A server lifter stands on two forward legs, each closed by an outer shell over an upright web plate. This is the shell of the right leg, seen from behind. The datum is the knee, where the leg's top meets the rising rear frame, 110 mm above the floor.

- The web is 6 mm thick and 70 mm high. Its outer face is 261 mm from the machine's middle plane.
- The rear frame's shell meets this one on a 45° plane running down and back from the knee. Its side face is 325 mm from the middle plane, and its upper outer edge has a bevel that is 25 mm wide and, at the joint, 25 mm high (35 mm square to the frame's slope).
- In front, a toe plate slopes at 45°. The web ends 468 to 472 mm ahead of the knee at the top and 402 mm ahead at the bottom.
- The castor beyond the toe pushes up with 2.5 kN, 570 mm ahead of the knee.
- Indoor floors, knocks from door frames. 300 a year.

At the knee the leg carries 2.5 kN × 570 mm = 1,425 N m. The web alone offers 6 × 70² / 6 = 4,900 mm³, which would mean 290 MPa before any knock or twist. The shell therefore has to close it into a box.

I fold it from 4 mm S355 sheet: top, bevel, side and bottom in one piece, with 4 mm inside radii. Top and bottom run in to the web and are welded there. The box has about 20,000 mm³, so the stress falls to about 70 MPa.

The rear end is cut to the 45° plane and repeats the neighbouring shell's bevel, so the two are butt-welded edge to edge and the moment passes straight across. The front end follows the toe's slope.

Both end cuts run straight on across the bends. If the bends were cut off square, the bottom one would stop up to 8 mm short of the 45° plane at the rear and the one below the bevel up to 6 mm; at the front the gaps to the toe would reach 9 mm. The rear frame's shell needs the same at its bottom bend, which starts up to 8 mm behind the plane, or the knee's weld still has a hole in its most stretched corner. I am asking that shell's designer to run the bend forward to the plane. That leaves at most 4 mm along the leg, or 3 mm square to the toe, for the weld to fill there.

One M6 thread in the side takes a blanking screw and carries nothing. Laser cutting and a press brake suit 300 a year, with no form tool to pay for. The shell is powder-coated with the finished frame.

CAD program (CadQuery, mm):

```python
"""Right leg's shell. The origin is on the floor in the machine's middle plane, 2 mm ahead of the knee.
x points back, y to the right and z up."""

from math import cos, hypot, radians, sin, tan
import cadquery as cq

HALF_W, GROUND, LEG_TOP, BEVEL = 325, 40, 110, 25
FRAME_Y = 255
WEB_T = 6
SHELL_T = 4
KNEE_X = 2
TOE_KNEE = -500
TOE_Z = 140
BLANKS = [(-361, 61), (222, 61)]  # spare M6 holes, closed by screws that carry nothing; only the first is in this shell
WEB_Y = FRAME_Y + WEB_T
BEND_R = 2 * SHELL_T  # outside radius; the inside radius is SHELL_T


def toe_x(z):
    return TOE_KNEE + TOE_Z - z


def bend(x0, x1, y, z, start, end):
    """A bend from x0 to x1 about the axis at y, z, between two angles in the YZ plane."""
    def point(r, angle):
        return y + r * cos(radians(angle)), z + r * sin(radians(angle))

    mid = (start + end) / 2
    return (
        cq.Workplane("YZ", origin=(x0, 0, 0))
        .moveTo(*point(BEND_R, start))
        .threePointArc(point(BEND_R, mid), point(BEND_R, end))
        .lineTo(*point(SHELL_T, end))
        .threePointArc(point(SHELL_T, mid), point(SHELL_T, start))
        .close()
        .extrude(x1 - x0)
    )


front, ridge, waist = toe_x(LEG_TOP - SHELL_T), HALF_W - BEVEL, LEG_TOP - BEVEL
waist_front, waist_knee = toe_x(waist) + SHELL_T, KNEE_X + BEVEL
foot_front, foot_knee = toe_x(GROUND), KNEE_X + LEG_TOP - GROUND

# The flats stop short of the sharp corners to make room for the bends
setback = BEND_R * tan(radians(45 / 2))
slip = setback * cos(radians(45))
side_top, side_bottom = waist - setback, GROUND + BEND_R


def side_front(z):
    return waist_front + (foot_front - waist_front) * (waist - z) / (waist - GROUND)


def side_knee(z):
    return KNEE_X + LEG_TOP - z


# The shell's outline from the side, drawn on past top and bottom. It carries the end cuts straight across the bends,
# which are first made too long
high, low = LEG_TOP + SHELL_T, GROUND - SHELL_T
outline = (
    cq.Workplane("XZ", origin=(0, HALF_W, 0))
    .polyline([
        (toe_x(high) + SHELL_T, high),
        (waist_front, waist),
        (side_front(low), low),
        (side_knee(low), low),
        (side_knee(high), high),
    ])
    .close()
    .extrude(HALF_W - WEB_Y, both=True)
)
reach = (front - SHELL_T, foot_knee + SHELL_T)


# Upright side, with the hole for the blanking screw
side = (
    cq.Workplane("XZ", origin=(0, HALF_W, 0))
    .polyline([
        (side_front(side_top), side_top),
        (side_knee(side_top), side_top),
        (side_knee(side_bottom), side_bottom),
        (side_front(side_bottom), side_bottom),
    ])
    .close()
    .pushPoints(BLANKS[:1])
    .circle(6 / 2)
    .extrude(SHELL_T)
)

# Bevel, drawn upwards from the waist
slant = hypot(BEVEL, BEVEL)
bevel = (
    cq.Workplane(cq.Plane(origin=(0, HALF_W, waist), xDir=(1, 0, 0), normal=(0, -1, -1)))
    .polyline([
        (waist_front - slip, setback),
        (waist_knee - slip, setback),
        (KNEE_X + slip, slant - setback),
        (front + slip, slant - setback),
    ])
    .close()
    .extrude(SHELL_T)
)

# Flanges to the web
top = cq.Workplane("XY", origin=(front, WEB_Y, LEG_TOP - SHELL_T)).box(
    KNEE_X - front, ridge - setback - WEB_Y, SHELL_T, centered=False
)
foot = cq.Workplane("XY", origin=(foot_front, WEB_Y, GROUND)).box(
    foot_knee - foot_front, HALF_W - BEND_R - WEB_Y, SHELL_T, centered=False
)

shell = (
    side
    .union(bend(*reach, HALF_W - BEND_R, side_top, 0, 45).intersect(outline))
    .union(bevel)
    .union(bend(*reach, ridge - setback, LEG_TOP - BEND_R, 45, 90).intersect(outline))
    .union(top)
    .union(bend(*reach, HALF_W - BEND_R, side_bottom, -90, 0).intersect(outline))
    .union(foot)
)

result = shell
```
